- Closes the outer end of a lug's 30 mm eye, so that one long M10 screw can clamp lugs, spacers and a rod end's ball together.
- Datum: the lug's outer face.
- Eye: 30 mm bore with a 0.5 mm chamfer. The hollow pin inside it ends 6 mm below the face and must stay free of the clamping force.
- Screw: M10 on the eye's axis, tightened to 40 N m, about 22 kN. A standard washer, 20 mm across, lies under its head or nut.
- Environment: indoors, exposed to dust and hands.
- 240 a year.

The screw pulls at the middle of a 30 mm hole while the lug can only support the edge. A thin flat disc would dish. I add a pilot that enters the eye by 5 mm, which makes the washer 8 mm thick in the middle though only 3 mm stands outside. Being 29.8 mm across, the pilot also centres the screw. It ends 1 mm short of the pin, so the force goes into the lug.

The rim is 38 mm across. Outside the eye's chamfer it bears on about 380 mm², or 58 N/mm² at 22 kN. Shear round the pilot's root is 22,000 / (π x 29.8 x 3) = 78 N/mm². S355 has ample reserve for both.

Pilot, rim and the 10.5 mm bore are turned in one chucking, then the washer is parted off and faced. Zinc plating protects it.

CAD program (build123d, mm):

```python
"""Clevis washer. Its pilot enters the lug's eye and makes it stiff enough for the screw's 22 kN, which clamp lugs, spacers and ball."""

from build123d import *

LEAD_IN = 0.5
CLEVIS_WASHER = (38, 3)
WASHER_M10 = (10.5, 20, 2)
CLEVIS_PILOT = (29.8, 5)


def outline(corners):
    """A polygon of (x, y) and (x, y, radius) corners."""
    with BuildSketch() as sketch:
        Polygon(*[c[:2] for c in corners], align=None)
        for x, y, *radius in corners:
            if radius:
                fillet(sketch.vertices().sort_by_distance((x, y, 0))[0], radius[0])
    return sketch.sketch


def spin(corners, plane=Plane.XZ, mode=Mode.ADD):
    """A (radius, height) profile, revolved about its plane's upright axis."""
    revolve(plane * outline(corners), Axis(plane.origin, plane.y_dir), mode=mode)


bore, pilot, rim, (_, depth), top, edge = WASHER_M10[0] / 2, CLEVIS_PILOT[0] / 2, CLEVIS_WASHER[0] / 2, CLEVIS_PILOT, CLEVIS_WASHER[1], LEAD_IN
with BuildPart() as washer:
    spin([(bore, -depth), (pilot - edge, -depth), (pilot, edge - depth), (pilot, 0), (rim, 0), (rim, top - edge), (rim - edge, top), (bore, top)])

result = washer.part
```
